Under a cargo carrier's deck, two long beams carry the load, and short arms reach out from them to the deck's edge. Design the arm.

- It fills the gap between the beam's outer face, 505 mm from the centre line, and the edge tube's inner face, at 820 mm. Both faces are upright, 50 mm high and of steel. Their top and bottom edges are rounded, by 6 mm on the beam and 3 mm on the edge tube.
- Deck sheet lies on top of it and a closing sheet runs under some of the arms, so its top and bottom are flush with the beam's.
- The edge tube gives little support of its own: treat the arm as held at the beam only.
- Load: a third of the 1,000 kg payload, doubled by bumps, so 6.5 kN at the outer end.
- Outdoors, wet.
- Five a side, 200 a year.

With 6.5 kN at the end of a 315 mm arm, the root sees 2.05 kN m. The height is fixed at 50 mm, so the section's width and wall must carry it. A standard 50 x 50 mm square tube in S355 has flat faces for the deck sheet and for the welds at both ends.

With a 4 mm wall its section modulus is about 9,800 mm³, which gives 210 MPa, or 1.7 times below yield. A 2 mm wall would reach about 360 MPa, just past yield.

Both neighbours' faces are upright and parallel, so the arm is simply sawn square to 315 mm. It needs no holes, notches or fittings, and a stop on the saw makes all 200 alike. It is painted together with the welded deck.

The arm's top and bottom walls, which carry most of the bending, meet the beam where its edges round away, across a gap that widens from 0.3 mm to 6 mm. The weld at the root must fill this groove through the wall's full 4 mm, and is then ground flush where a sheet lies on it.

CAD program (OpenSCAD, mm):

```openscad
// Outrigger.

$fn = 96;

DECK_WIDTH = 1700;
TUBE_HIGH = 50;
EDGE_WIDE = 30;
BEAM_WIDE = 50;  // tubes under the deck
BEAM_WALL = 4;
LONG_BEAM_X = 480;
OUTRIGGER = DECK_WIDTH / 2 - EDGE_WIDE - LONG_BEAM_X - BEAM_WIDE / 2;  // length

module rounded_rectangle(wide, high, radius) {
    offset(r = radius)
        square([wide - 2 * radius, high - 2 * radius], center = true);
}

// Rectangular tube along x about its middle, with square ends.
module box_tube(wide, high, wall, length) {
    rotate([90, 0, 90])
        linear_extrude(height = length, center = true)
            difference() {
                rounded_rectangle(wide, high, 1.5 * wall);
                rounded_rectangle(wide - 2 * wall, high - 2 * wall, 0.5 * wall);
            }
}

box_tube(BEAM_WIDE, TUBE_HIGH, BEAM_WALL, OUTRIGGER);
```
